Our control console is 1.6 m tall and stands on castors. We need a tie point near its top, so that the site can hold it back from rolling or tipping forward.

The part sits on the outer face of the console's right side panel, which is 2.28 mm steel sheet. Measure from the panel's top rear corner. The panel runs 338 mm forward from there along its top edge. The site's M10 bolt passes crosswise, 90 mm behind the corner and 30 mm below it. Nothing limits the room above, behind or outside.

Someone pulling at the console's top makes the bolt pull with 500 N, straight back. While the console is being rolled about, the free end may also be knocked sideways with 200 N at the bolt hole. It is used indoors, in a casting shop. Thirty a year.

A flat bar along the panel does this job without a bend. It is laser-cut from 4.76 mm S235 plate, 427 × 50 mm, then welded to the panel and painted with the console.

The sideways knock decides the thickness. At the panel's rear edge the bar sees 200 × 90 / (50 × 4.76² / 6) = 95 N/mm². In 3.04 mm sheet it would be 234, just at this steel's yield point of 235. The straight pull hardly counts: 500 / (39 × 4.76) = 2.7 N/mm² beside the hole.

The panel is thinner than the bar, so the bar lies on it for 292 mm. An inward knock then pulls at the bar's front end with only 200 × 90 / 292 = 62 N.

The other 135 mm stand out behind. The 11 mm hole clears the M10 bolt and lies 45 mm from the end, 8 mm below the bar's centreline. The upper edge stands 3 mm above the panel, and the corners are rounded to 2 mm.

CAD program (build123d, mm):

```python
"""Upper strap.

x runs outward from the panel's outer face, y back from the bar's front end, z up from its centreline.
The panel's top rear corner lies at y = 292, z = 22.
"""

from build123d import *

CUT = Mode.SUBTRACT
RIGHT = (1, 0, 0)
BACK = (0, 1, 0)
UP = (0, 0, 1)
PL5 = 4.76
STRAPS = {"Upper strap": (427, 1583), "Lower strap": (532, 780)}  # length, height


def facing(at, way, x_way=None):
    """A place at a point, with its z along way."""
    return Location(Plane(origin=at, x_dir=x_way, z_dir=way))


def rods(d, starts, way, length, mode=Mode.ADD):
    """Round bosses or holes that run from each start along way."""
    with Locations(*[facing(at, way) for at in starts]):
        Cylinder(d / 2, length, align=(Align.CENTER, Align.CENTER, Align.MIN), mode=mode)


def rod(d, start, way, length, mode=Mode.ADD):
    rods(d, [start], way, length, mode)


def outline(corners):
    """A face through corners (u, v) or (u, v, radius)."""
    with BuildSketch() as face:
        Polygon(*[c[:2] for c in corners], align=None)
        for u, v, radius in (c for c in corners if len(c) == 3):
            fillet(face.vertices().sort_by_distance((u, v, 0))[0], radius)
    return face.sketch


def rect(u0, u1, v0, v1, radius=0):
    return [(u, v, radius) if radius else (u, v) for u, v in ((u0, v0), (u1, v0), (u1, v1), (u0, v1))]


def prism(axis, section, start, end, mode=Mode.ADD):
    """A section in (y, z), (x, z) or (x, y), extruded along the axis x, y or z."""
    plane, way = {"x": (Plane.YZ, RIGHT), "y": (Plane.XZ, BACK), "z": (Plane.XY, UP)}[axis]
    extrude(Pos(Vector(way) * start) * (plane * outline(section)), amount=end - start, dir=way, mode=mode)


length = STRAPS["Upper strap"][0]

with BuildPart() as bar:
    prism("x", rect(0, length, -25, 25, 2), 0, PL5)
    rod(11, (0, length - 45, -8), RIGHT, PL5, CUT)

result = bar.part
```
